A person riding on a driverless truck needs something to hold at each side of the bulkhead. Datum: x from the truck's centre line, z from the floor, in mm.

- Below is a 10 mm floor plate, its top at z = 225, with an M8 thread at x = 308, midway between the bulkhead's front and back.
- Above is a steel plate with its underside at z = 1,137, reaching out to x = 317. It can be welded to. It belongs to the bulkhead, which must come off the floor's frame later.
- The bulkhead's side face is at x = 270 over the whole height. A gloved hand must fit between.
- The bulkhead is 92 deep, and the handhold shouldn't stand out beyond it front or back.
- Nothing may pass x = 400.
- It must take a pull of 500 N sideways, anywhere along its height, without lasting bend.
- 300 a year.

A sideways pull at mid-height is the worst case. Over roughly 900 mm between the plates, even with both ends free to turn, the moment is 500 × 0.9 / 4 = 113 Nm. A strap 88 by 6 mm, with its edges rounded to 2 mm, has a section modulus of 520 mm³, so it sees 216 MPa, below the 235 MPa yield of S235. At 5 mm the same sum gives 312 MPa, above yield. The real ends are partly fixed, which helps.

I cut it by laser and fold it from one strip, so there are no joints along the grip. The laser leaves square edges, and a rider's fingers close round them and pull, so both long edges are rounded to 2 mm on each face before the strip is folded. The upright stands at x = 366, which leaves 90 mm between its inner face and the bulkhead, ample for a glove. At the top it slants inward from z = 1,075 and ends flat under the upper plate, where it is welded.

The foot turns inward and lies on the floor, with a 9 mm hole for the M8 screw. It is screwed there because the floor belongs to another frame, and the bulkhead must come off.

The model, in CadQuery:

```python
"""Grab strap. x and z are the truck's; y = 0 is the middle of the bulkhead's depth."""

import cadquery as cq

CLEAR = {3: 3.4, 4: 4.5, 5: 5.5, 6: 6.6, 8: 9, 10: 11, 12: 13.5, 16: 17.5, 20: 22}
SHIM = 2  # shims are chosen at assembly, and take up what welding moves
SILL_TOP = 225
KEEL_X = 272
SHEET = 2
SUPPORT_OUT = KEEL_X - SHIM
BULK_FRONT = 103
BULK_BACK = 195
HEAD_LOW = 1137
HEAD_HALF = 320
STRAP_X, STRAP, STRAP_KNEE, STRAP_FOOT = 366, 6, 1075, 308


def folded(path, t, r, half_width):
    """A sheet t thick that lies to the left of the path in XZ, bent to the left with the inside radius r."""
    ways = [(cq.Vector(*b) - cq.Vector(*a)).normalized() for a, b in zip(path, path[1:])]
    far = []
    for point, a, b in zip(path, [ways[0], *ways], [*ways, ways[-1]]):
        k = t / (1 + a.dot(b))
        far.append((point[0] - (a.y + b.y) * k, point[1] + (a.x + b.x) * k))
    sheet = cq.Workplane("XZ").polyline([*path, *reversed(far)]).close().extrude(half_width, both=True)
    for corners, radius in ((path[1:-1], r + t), (far[1:-1], r)):
        for x, z in corners:
            sheet = sheet.edges(cq.selectors.NearestToPointSelector((x, 0, z))).fillet(radius)
    return sheet


path = [(SUPPORT_OUT + 20, SILL_TOP), (STRAP_X, SILL_TOP), (STRAP_X, STRAP_KNEE), (HEAD_HALF - 6, HEAD_LOW), (SUPPORT_OUT + 4, HEAD_LOW)]
strap = folded(path, STRAP, 8, (BULK_BACK - BULK_FRONT) / 2 - SHEET)
strap = (
    strap.faces("<Y or >Y")
    .edges()
    .filter(lambda e: abs(e.Length() - STRAP) > 0.01)  # all but those across the strip's ends
    .fillet(2)  # for the rider's fingers; rounded before folding
)
strap = strap.cut(
    cq.Workplane("XY", origin=(STRAP_FOOT, 0, SILL_TOP)).circle(CLEAR[8] / 2).extrude(STRAP)
)

result = strap
```
